An automatic screw feeder on a dry indoor bench needs a cover for its left, right and top, 400 a year, that lifts off upwards for service and keeps a 12 mm finger from 230 V parts. With x from the middle, y back from the front panel's face and z up from the base plate's underside, that plate is 247 mm wide and has M4 threads in both side edges at z 5, y 55, 217.5 and 380; the rear panel's outer face is at y 435, and the end panels reach z 198. A lid 177 mm wide with 8 mm front corners lies in the top from y 33 and runs out at the rear, resting on a steel frame welded under the top, and a screwdriver must reach three trimmers through the left side at z 166, y 133, 141 and 149. An earth lead from the rear panel ends on an M4 weld stud inside the left side, at y 370, z 165.

One sheet covers three sides with two bends, so it comes off in one lift and has no seams to fit. At 400 a year, laser cutting and bending need no tooling. DC01 steel, 1.5 mm thick, bends easily and welds to the steel frame; powder coat follows the welding. The coat insulates the cover from its screws, so the weld stud must earth it; the stud's thread and flange are masked from the powder.

The inside is 247 mm wide, to lie against the base plate's edges, and 198.5 mm high, which leaves 0.5 mm over the end panels. The front edge stands 15 mm ahead of the front panel.

The lid's opening is 178.6 mm wide, a gap of 0.8 mm at each side and at the front. Its 2 mm corners stay clear of the lid's rounder ones. Open at the rear, it leaves two 35.7 mm strips that rely on the welded frame for stiffness.

Six 4.5 mm holes take the M4 screws. The three trimmer holes are 4 mm, too small for a finger.

CAD program (build123d, mm):

```python
"""Cover. y = 0 is its front edge, 15 mm ahead of the front panel's face; z = 0 is the base plate's underside."""

from build123d import *

UP = (0, 0, 1)
RIGHT = (1, 0, 0)
LEFT = (-1, 0, 0)
BACK = (0, 1, 0)
SIDES = (-1, 1)
UNDER = (Align.CENTER, Align.CENTER, Align.MAX)
CLEAR = {2: 2.4, 3: 3.4, 4: 4.5, 5: 5.5}  # ISO 273 medium
WIDTH, LENGTH, HEIGHT = 250, 450, 200
BASE_Z, BASE_T = 75, 10
SHEET = 1.5  # also the inside radius of its bends
COVER_SCREW_Y = (70, 232.5, 395)
LID_W = 177
LID_Y = 48
LID_GAP = 0.8
OPENING_R = 2
PARTITION_Y = 136
BOARD_Z = 218
TRIMMERS, TRIMMER_HOLE = [(12 + 8 * k, -23) for k in range(3)], 4  # on the board; they are set through the cover's left side


def at(point, way=UP, across=None):
    """A place whose z axis points along way."""
    return Plane(point, across or (BACK if way[0] else RIGHT), way).location


def drill(places, d, depth):
    """Holes into the faces that the places stand on."""
    with Locations(*places):
        Cylinder(d / 2, depth, align=UNDER, mode=Mode.SUBTRACT)


def folded(plane, middle, t=SHEET, bend=None):
    """The section of a sheet along its middle line; bend is the inside radius, where that is more than one thickness."""
    with BuildSketch(plane) as section:
        with BuildLine():
            FilletPolyline(*middle, radius=(bend or t) + t / 2)
        trace(line_width=t)
    return section.sketch


x, z = (WIDTH - SHEET) / 2, HEIGHT - SHEET / 2
with BuildPart() as cover:
    extrude(folded(Plane.XZ, [(-x, 0), (-x, z), (x, z), (x, 0)]), LENGTH, dir=BACK)
    with BuildSketch(Plane.XY.offset(HEIGHT)):
        with Locations((0, LID_Y - LID_GAP + LENGTH / 2)):
            RectangleRounded(LID_W + 2 * LID_GAP, LENGTH, OPENING_R)
    extrude(amount=-SHEET, mode=Mode.SUBTRACT)
    drill([at((s * WIDTH / 2, y, BASE_T / 2), (s, 0, 0)) for s in SIDES for y in COVER_SCREW_Y], CLEAR[4], SHEET)
    drill([at((-WIDTH / 2, PARTITION_Y + x, BOARD_Z - y - BASE_Z), LEFT) for x, y in TRIMMERS], TRIMMER_HOLE, SHEET)

result = cover.part
```
